Behind a totally enclosed motor turns a fan 136 mm across, and this cover must keep fingers away from it, let air in from the rear and send it forward along the frame's fins. Measured rearward from the end of the frame, a tube 142 mm across, the fan occupies 38 to 72 mm, and three posts on the end shield, one at the top and the others 120 degrees round, reach 79.9 mm from the axis and have radial M4 threads at 10 mm. The cover may extend to 90 mm from the axis and 125 mm to the rear, stands in workshops where it is knocked and hosed down, and is made 30,000 times a year.

No finger may get in, yet air must pass at both ends. The grille has 69 square holes of 8 mm with rounded corners, 10.5 mm across the diagonal and so below the 12 mm of a test finger. They lie 17 mm behind the blades. At the mouth, the ring between cowl and frame is about 9 mm wide: the air's way out, and also too narrow for a finger.

A closed round shell suits deep drawing, and DC01 stretches well. I use 0.8 mm sheet, drawn in two steps to 162 mm across and 88 mm deep, with bends of 5 mm radius so that it doesn't tear. The wall widens toward the mouth and comes off the punch easily. Holes are pierced after drawing, which would pull them out of shape; 2.5 mm webs remain between those of the grille.

The shell clears the posts by 0.3 mm, and its screw holes are 5 mm for M4. That leaves room for paint and for a slightly oval drawing.

CAD program (CadQuery, mm):

```python
"""Cowl. z runs rearward from its mouth, which lies 2 mm behind the end of the frame; y is up.

COWL_Y and COWL_SCREW_Y count from the face of the motor's front flange, 182 mm ahead of the end of the frame.
"""

from math import cos, radians, sin, sqrt
import cadquery as cq

COWL_SCREW_Y = 192
COWL_SCREW_ANGLES = (90, 210, 330)
COWL_Y, COWL_L, COWL_R, COWL_T, COWL_BEND = 184, 88, 81, 0.8, 5
COWL_LINE = [(COWL_R, 16), (79.5, 41), (77.5, 46), (75.5, 71), (58, COWL_L)]  # radius and place of each bend
GRILLE_HOLE, GRILLE_CORNER, GRILLE_PITCH, GRILLE_R = 8, 1, 10.5, 49
COWL_HOLE = 5


def polar(r, angle, z=0):
    return (r * cos(radians(angle)), r * sin(radians(angle)), z)


GRILLE = [(i * GRILLE_PITCH, j * GRILLE_PITCH) for i in range(-5, 6) for j in range(-5, 6) if sqrt(i * i + j * j) * GRILLE_PITCH < GRILLE_R]

# The outline runs past the axis and below the rim; the section keeps the sheet between them.
outline = cq.Wire.makePolygon([(-10, -10), (COWL_R, -10), *COWL_LINE, (-10, COWL_L)], close=True)
outline = outline.fillet(COWL_BEND, [v for v in outline.Vertices() if v.X > 0 and v.Y > 0])
section = (
    cq.Sketch()
    .face(outline)
    .face(outline.offset2D(-COWL_T)[0], mode="s")
    .push([(COWL_R, COWL_L)])
    .rect(2 * COWL_R, 2 * COWL_L, mode="i")
    .reset()
)
cowl = cq.Workplane("XZ").placeSketch(section).revolve(360, (0, 0, 0), (0, 1, 0))

grille = (
    cq.Workplane("XY", origin=(0, 0, COWL_L))
    .pushPoints(GRILLE)
    .rect(GRILLE_HOLE, GRILLE_HOLE)
    .extrude(-3)
    .edges("|Z")
    .fillet(GRILLE_CORNER)
)
cowl = cowl.cut(grille)

for a in COWL_SCREW_ANGLES:
    plane = cq.Plane(origin=polar(COWL_R, a, COWL_SCREW_Y - COWL_Y), normal=polar(1, a))
    cowl = cowl.cut(cq.Workplane(plane).circle(COWL_HOLE / 2).extrude(2, both=True))

result = cowl
```
